This body carries tooling on an enclosed screw slide, 2,000 a year; x and y are from its middle, z from the machine's surface. Below are two guide blocks, 52 wide, tops at z 32 (M4 at x ±20.5, y ±21; grease ports at x 0, y ±5); at z 52 a ball nut, 28 x 47, enters from y -33 (six M5 on a 38 circle at 0, ±45, ±135 and 180°, oil port x -17.6, z 44.7), and a 26 mm buffer meets y +28. Its neck passes a 49 mm slot between housing lips at z 69 to 73, and a 58 mm steel strip crosses over it, rising to z 84.5 on ramps seated at z 71; a switch magnet, 6 x 20, sits at x -23, z 56.25. Tooling at z 90 (M5 at x ±38.5, y ±32.5; 5 mm dowels at x ±38.5, y 0) brings 30 kg and, in a crash, 140 N m of pitch; end caps, lid, flag and ramps attach by M3, three grease nipples on the left by M4.

The strip crosses the middle, so the load must stand beside it. That gives a section like a T: a foot on the guide blocks, a 47 mm neck with 1 mm each side in the slot, and wings from z 74. I extrude it in 6061-T6 and mill it from five sides.

A tunnel 60 mm wide lets the strip over. Under it a bridge, 38 mm long and 7 mm thick, ties the wings to the neck. The weight alone bends it at 150 N x 15 mm / 310 mm³ = 7 MPa. With the pitch moment of a crash I estimate some 210 MPa, near the yield of 6061-T6 and to be tested.

Six pads stand 4 mm above the deck, so a lid can lie between them. The M5 holes are blind, so a long screw cannot reach the housing.

The nut's bore is 28.5 mm, which lets the nut centre itself on the screw before it is tightened. Three cross drillings from the left lead grease to the nut and to both guide blocks.

CAD program (CadQuery, mm):

```python
"""Carriage body."""

import math
import cadquery as cq

AXIS_Z = 52  # height of the ball screw
PITCH = {2: 0.4, 3: 0.5, 4: 0.7, 5: 0.8, 6: 1}
M3_SHORT = 6
M3_DEEP = 7
M4_DEEP = 8.5
M5_SHORT = 12
REAM_STOCK = 0.2
LEAD_IN = 0.5
SEAT_Z = 8  # rail seat
GROOVE_Z = (53.5, 59)
GUIDE_H = 24
GUIDE_W = 52
GUIDE_X = 20.5
GUIDE_Y, GUIDE_PLAY = 21, 0.2
GUIDE_TOP = SEAT_Z + GUIDE_H
GUIDE_PORT_Y = 16
GUIDE_PORT_D = 2
NUT_D = 28
NUT_L = 57
NUT_FLANGE_T = 10
NUT_PCD = 38
NUT_HOLES = [(NUT_PCD / 2 * math.cos(math.radians(a)), NUT_PCD / 2 * math.sin(math.radians(a))) for a in (0, 45, 135, 180, 225, 315)]
NUT_PORT_ANGLE = 202.5
NUT_PORT_D = 2.5
NUT_PORT = (NUT_PCD / 2 * math.cos(math.radians(NUT_PORT_ANGLE)), NUT_PCD / 2 * math.sin(math.radians(NUT_PORT_ANGLE)))
PASSAGE_D = 18  # round the screw
CARRIAGE_W = 89
CARRIAGE_L = 88
PAD_X, PAD_W, PAD_L, PAD_PITCH = 38.5, 8, 21.5, 32
PAD_Z, DECK_Z, WING_Z = 90, 86, 74
PADS = [(x, k * PAD_PITCH) for x in (-PAD_X, PAD_X) for k in (-1, 0, 1)]
PAYLOAD_HOLES = [(x, y) for x in (-PAD_X, PAD_X) for y in (-32.5, 32.5)]  # M5
PAYLOAD_DEEP = 10  # blind, so that no screw reaches a side cover
PAYLOAD_DOWELS, PAYLOAD_DOWEL_D = [(-PAD_X, 0), (PAD_X, 0)], 5  # H7
PAYLOAD_DOWEL_DEEP, PAYLOAD_VENT_D = 7, 2.5
LID_SCREWS = [(x, y) for x in (-PAD_X, PAD_X) for y in (-PAD_PITCH / 2, PAD_PITCH / 2)]
STEM_W, STEM_L, FOOT_W, FOOT_Z, FOOT_LIP = 47, 66, 55, 62, 1.5  # shorter than the wings, to leave room for the buffers
TUNNEL_W, TUNNEL_R, BRIDGE_Y, BRIDGE_Z, RAMP_Z, RAMP_SEAT_W = 60, 3.5, 19, 81, 71, 36  # the strip's way over the body
WEB_Y, WEB_Z, WING_R = 27, 77.5, 2  # each wing hangs on the bridge and on a web beside each deflector
TUNNEL_STEPS = [(TUNNEL_W, BRIDGE_Y, WEB_Z), (TUNNEL_W, WEB_Y, RAMP_Z), (RAMP_SEAT_W, BRIDGE_Y, RAMP_Z)]  # width, back wall and floor
BUFFER_ROOM_D, BUFFER_ROOM_DEEP = 33, 5
NUT_BORE_D, NUT_BORE_L = NUT_D + 0.5, NUT_L - NUT_FLANGE_T + 1  # the nut centres itself on the screw before its flange is tightened
GUIDE_SCREWS = [(x, y) for x in (-GUIDE_X, GUIDE_X) for y in (-GUIDE_Y, GUIDE_Y)]
NIPPLE_THREAD = 4
NIPPLE_DEEP = 5.5
GREASE_D, GUIDE_GREASE_Z, NUT_GREASE_Y = NIPPLE_THREAD - PITCH[NIPPLE_THREAD], 35, -27.5
GUIDE_PORTS = [(0, end * (GUIDE_Y - GUIDE_PORT_Y)) for end in (-1, 1)]
GREASE_WAYS = [(NUT_PORT[0], NUT_GREASE_Y, AXIS_Z + NUT_PORT[1]), *[(x, y, GUIDE_GREASE_Z) for x, y in GUIDE_PORTS]]  # where each cross hole turns
ORING_SEAT_D = 5.6
ORING_SEAT_DEEP = 1.15
CAP_SCREW_X = 35
CAP_SCREW_Z = 80
RAMP_SCREW_Y = 5.1
FLAG_SCREW_Y = 22
TRIP_L = 20
TRIP_X = -23
TRIP_SUNK = 1
TRIP_HOLE = 6.1
TRIP_Z = sum(GROOVE_Z) / 2
UP = (0, 0, 1)
DOWN = (0, 0, -1)
RIGHT = (1, 0, 0)
LEFT = (-1, 0, 0)
DRIVE = (0, 1, 0)
FAR = (0, -1, 0)


def facing(part, at, out):
    """A workplane on a face of the part whose normal is out."""
    return part.copyWorkplane(cq.Workplane(cq.Plane(at, DRIVE if out[0] else RIGHT, out)))


def mirrored(half):
    """The left half of an outline, from its right half."""
    return [(-u, v, r) for u, v, r in reversed(half)]


def tapped(face, places, size, deep):
    """Tapped holes, drilled three pitches deeper than the thread."""
    return (
        face.pushPoints(places).hole(size, deep)
        .pushPoints(places).hole(size - PITCH[size], deep + 3 * PITCH[size])
    )


def reamed(face, places, d, deep):
    """Blind dowel holes, drilled a little smaller and deeper."""
    return (
        face.pushPoints(places).hole(d, deep)
        .pushPoints(places).hole(round(d) - REAM_STOCK, deep + 1)
    )


def bored(face, d, deep):
    """A seat with its lead-in chamfer."""
    return face.pushPoints([(0, 0)]).cskHole(d, d + 2 * LEAD_IN, 90, deep)


def carriage_corners():
    """The carriage's section, as corners (u, v, radius)."""
    half = [(GUIDE_W / 2, GUIDE_TOP, 0), (GUIDE_W / 2, GUIDE_TOP - FOOT_LIP, 0), (FOOT_W / 2, GUIDE_TOP - FOOT_LIP, 0.4),
            (FOOT_W / 2, FOOT_Z, 1), (STEM_W / 2, FOOT_Z, 1), (STEM_W / 2, WING_Z, WING_R), (CARRIAGE_W / 2, WING_Z, 0.5),
            (CARRIAGE_W / 2, DECK_Z, 0), (TUNNEL_W / 2, DECK_Z, 0), (TUNNEL_W / 2, BRIDGE_Z, 1)]
    loose = [(u + GUIDE_PLAY * (k < 2), v, r) for k, (u, v, r) in enumerate(half)]  # the blocks bear on the right lip only
    return half + mirrored(loose)


RAMP_SCREWS = [(0, end * (BRIDGE_Y + RAMP_SCREW_Y)) for end in (1, -1)]

corners = carriage_corners()
body = (
    cq.Workplane("XZ")
    .polyline([(u, v) for u, v, _ in corners]).close()
    .moveTo(0, AXIS_Z).circle(PASSAGE_D / 2)
    .extrude(CARRIAGE_L / 2, both=True)
)
for radius in sorted({r for _, _, r in corners if r}):
    spots = [(u, v) for u, v, r in corners if r == radius]
    body = (
        body.edges("|Y")
        .filter(lambda e: any(math.dist((e.Center().x, e.Center().z), spot) < 1e-4 for spot in spots))
        .fillet(radius)
    )

body = body.union(
    cq.Workplane("XY", origin=(0, 0, DECK_Z))
    .pushPoints(PADS)
    .box(PAD_W, PAD_L, PAD_Z - DECK_Z, centered=(True, True, False))
)

for wide, back, floor in TUNNEL_STEPS:  # down under the strip, to the seats of the deflectors
    step = (
        cq.Workplane("XY", origin=(0, back + CARRIAGE_L / 2, floor))
        .rect(wide, CARRIAGE_L)
        .extrude(PAD_Z - floor)
        .edges("|Z").fillet(TUNNEL_R)
    )
    body = body.cut(step).cut(step.mirror("XZ"))

body = body.cut(  # the stem's ends
    cq.Workplane("XY")
    .pushPoints([(0, end * (STEM_L + CARRIAGE_L) / 2) for end in (-1, 1)])
    .rect(TUNNEL_W, CARRIAGE_L)
    .extrude(RAMP_Z)
)

body = tapped(facing(body, (0, 0, PAD_Z), UP), PAYLOAD_HOLES, 5, PAYLOAD_DEEP)
body = tapped(facing(body, (0, 0, DECK_Z), UP), LID_SCREWS, 3, M3_DEEP)
body = reamed(facing(body, (0, 0, PAD_Z), UP), PAYLOAD_DOWELS, PAYLOAD_DOWEL_D, PAYLOAD_DOWEL_DEEP)
body = (  # the drill's point runs into a vent
    facing(body, (0, 0, PAD_Z - PAYLOAD_DOWEL_DEEP - 1), UP)
    .pushPoints(PAYLOAD_DOWELS)
    .cskHole(PAYLOAD_VENT_D, PAYLOAD_DOWEL_D - REAM_STOCK, 140, PAD_Z - PAYLOAD_DOWEL_DEEP - 1 - WING_Z)
)
body = tapped(facing(body, (0, 0, RAMP_Z), UP), RAMP_SCREWS, 3, M3_SHORT)  # the one at y -24.1 opens into the nut's bore 4.75 down; its screw must end above that
body = tapped(facing(body, (0, 0, GUIDE_TOP), DOWN), GUIDE_SCREWS, 4, M4_DEEP)
body = bored(facing(body, (0, -STEM_L / 2, AXIS_Z), FAR), NUT_BORE_D, NUT_BORE_L)
body = tapped(facing(body, (0, -STEM_L / 2, AXIS_Z), FAR), NUT_HOLES, 5, M5_SHORT)
body = facing(body, (0, STEM_L / 2, AXIS_Z), DRIVE).pushPoints([(0, 0)]).hole(BUFFER_ROOM_D, BUFFER_ROOM_DEEP)
body = facing(body, (TRIP_X, STEM_L / 2, TRIP_Z), DRIVE).pushPoints([(0, 0)]).hole(TRIP_HOLE, TRIP_SUNK + TRIP_L)
for end in (1, -1):
    body = tapped(facing(body, (0, end * CARRIAGE_L / 2, CAP_SCREW_Z), (0, end, 0)), [(-CAP_SCREW_X, 0), (CAP_SCREW_X, 0)], 3, M3_DEEP)
body = tapped(facing(body, (-CARRIAGE_W / 2, 0, CAP_SCREW_Z), LEFT), [(-FLAG_SCREW_Y, 0), (FLAG_SCREW_Y, 0)], 3, M3_SHORT)

for x, y, z in GREASE_WAYS:  # in from each nipple
    body = (
        facing(body, (-FOOT_W / 2, y, z), LEFT)
        .pushPoints([(0, 0)])
        .cboreHole(GREASE_D, NIPPLE_THREAD, NIPPLE_DEEP, FOOT_W / 2 + x + GREASE_D / 2)
    )
body = facing(body, (0, 0, GUIDE_TOP), DOWN).pushPoints(GUIDE_PORTS).hole(GUIDE_PORT_D, GUIDE_GREASE_Z - GUIDE_TOP)  # on to the guide blocks
body = (  # on to the nut
    facing(body, (0, -STEM_L / 2, AXIS_Z), FAR)
    .pushPoints([NUT_PORT])
    .cboreHole(NUT_PORT_D, ORING_SEAT_D, ORING_SEAT_DEEP, STEM_L / 2 + NUT_GREASE_Y)
)

result = body
```
